Four drone arms meet at the middle of a frame, between two flat plates 6 mm apart, and something has to stop their roots from being driven inward. From the frame's centre, each root ends in a flat face 10 mm out and 9.4 mm wide, square to an arm that lies 40 degrees off the cross axis. M3 screws pass at (±10, ±10) mm when a small flight stack is fitted. In flight the piece carries almost nothing, but a knock on an arm's tip pushes that root straight at it. We need 3,000 a year, and it must drop in by hand.

A flat block with four faces does this job, routed from 6 mm phenolic laminate so that it fills the space between the plates. Each face stands 9.95 mm from the centre. That leaves 0.05 mm to each root, enough to drop the block in, and little travel before a knocked arm bears on it.

The faces are drawn 11 mm long, and the 0.6 mm corner radii leave about 10.5 mm flat, so the whole 9.4 mm face of the root is backed over the full 6 mm height. That gives 56 mm² of bearing. Short straight sides join the faces, and the block measures 22.3 x 21.2 mm. The screws at (±10, ±10) pass outside it. There is a 6 mm bore in the middle.

CAD program (CadQuery, mm):

```python
"""Arm key. Four flats take the thrust of the arm roots."""

import math

import cadquery as cq

ARM_T = 6
OUTSIDE_R = 0.6  # corners of routed outlines
ARM_ANGLE = 40
ROOT_U = 10  # the roots butt on the key
KEY_PLAY, KEY_BORE = 0.05, 6


def both_sides(half):
    """A half outline and its mirror image in x."""
    return [*half, *[(-x, y) for x, y in reversed(half)]]


def both_edges(half):
    """A half outline and its mirror image in y."""
    return [*half, *[(x, -y) for x, y in reversed(half)]]


def from_arm(u, v):
    a = math.radians(ARM_ANGLE)
    return (u * math.cos(a) - v * math.sin(a), u * math.sin(a) + v * math.cos(a))


flat = [from_arm(ROOT_U - KEY_PLAY, v) for v in (5.5, -5.5)]

result = (
    cq.Workplane("XY")
    .polyline(both_sides(both_edges(flat)))
    .close()
    .extrude(ARM_T)
    .edges("|Z")
    .fillet(OUTSIDE_R)
    .faces(">Z")
    .workplane(origin=(0, 0, 0))
    .hole(KEY_BORE)
)
```
